A welded sheet hull needs a flat top edge that its lid can be screwed and sealed to, again and again, in rain. The hull's side walls have their outer faces at x = ±100 and are 482 long; its end walls have theirs at y = ±237. All end at one height. Running tracks pass at x = ±114, so nothing may reach them. The lid is 2 mm sheet with a foam strip 4.4 wide and 3 high under it. Four posts with M5 studs stand on the lid at x = ±91, y = -229 and 193. They carry 8 kg of equipment, which means about 400 N each when the robot drops off a kerb, and their studs reach 5.4 below the lid. The battery tray, 149 wide and 280 long, must pass through the opening. Twenty a year.

Sheet edges alone can't hold threads or a gasket, so the rim is a frame cut from 8 mm 5052 plate and welded on. It is 208 x 482 outside, which leaves a 4 mm land for the weld outside the side walls and 10 mm to the tracks. The opening is 168 x 442, so the tray passes.

A groove 5 wide and 2 deep holds the 3 mm foam. The lid seats on metal beside it, so the squeeze is always a third, however hard someone tightens.

Twelve M4 threads hold the lid and four M5 threads take the posts. Eight millimetres gives the M4 two diameters of thread. All lie inside the gasket line, so screws and posts need seals of their own. Holes are drilled and tapped after welding, so that heat doesn't move them. Threads and groove are masked for coating.

CAD program (CadQuery, mm):

```python
"""Hull rim. The lid seats on it metal to metal, and squeezes the foam in the groove by a third."""

import cadquery as cq

BASE_Y = 18
HULL_X = 100
HULL_Y = 237
RIM_T = 8
RIM_W = 20
WELD_LAND = 4
GASKET_GROOVE = (5, 2)
GASKET_INSET = 4.5
GASKET_R = 8
LID_W, LID_L = 2 * (HULL_X + WELD_LAND), 2 * (HULL_Y + WELD_LAND)
RAIL_X, FRAME_POST_Y = 91, 211
FRAME_POSTS = [(x, y) for y in (-FRAME_POST_Y, FRAME_POST_Y) for x in (-RAIL_X, RAIL_X)]
RIM_POSTS = [(x, y - BASE_Y) for x, y in FRAME_POSTS]
LID_SCREWS = [(x, y) for x in (-RAIL_X, RAIL_X) for y in (-144, -48, 48, 144)] + [(x, y) for x in (-55, 55) for y in (-228, 228)]


def panel(w, h, r, t, z=0):
    return (
        cq.Workplane("XY", origin=(0, 0, z))
        .rect(w, h)
        .extrude(t)
        .edges("|Z")
        .fillet(r)
    )


def gasket_band(width, depth):
    w, run = LID_W - 2 * GASKET_INSET, LID_L - 2 * GASKET_INSET
    outer = panel(w + width, run + width, GASKET_R + width / 2, depth, RIM_T - depth)
    inner = panel(w - width, run - width, GASKET_R - width / 2, depth, RIM_T - depth)
    return outer.cut(inner)


result = (
    panel(LID_W, LID_L, 4, RIM_T)
    .cut(panel(LID_W - 2 * RIM_W, LID_L - 2 * RIM_W, 8, RIM_T))
    .cut(gasket_band(*GASKET_GROOVE))
    .copyWorkplane(cq.Workplane("XY", origin=(0, 0, RIM_T)))
    .pushPoints(LID_SCREWS)
    .hole(4, RIM_T)
    .pushPoints(RIM_POSTS)
    .hole(5, RIM_T)
)
```
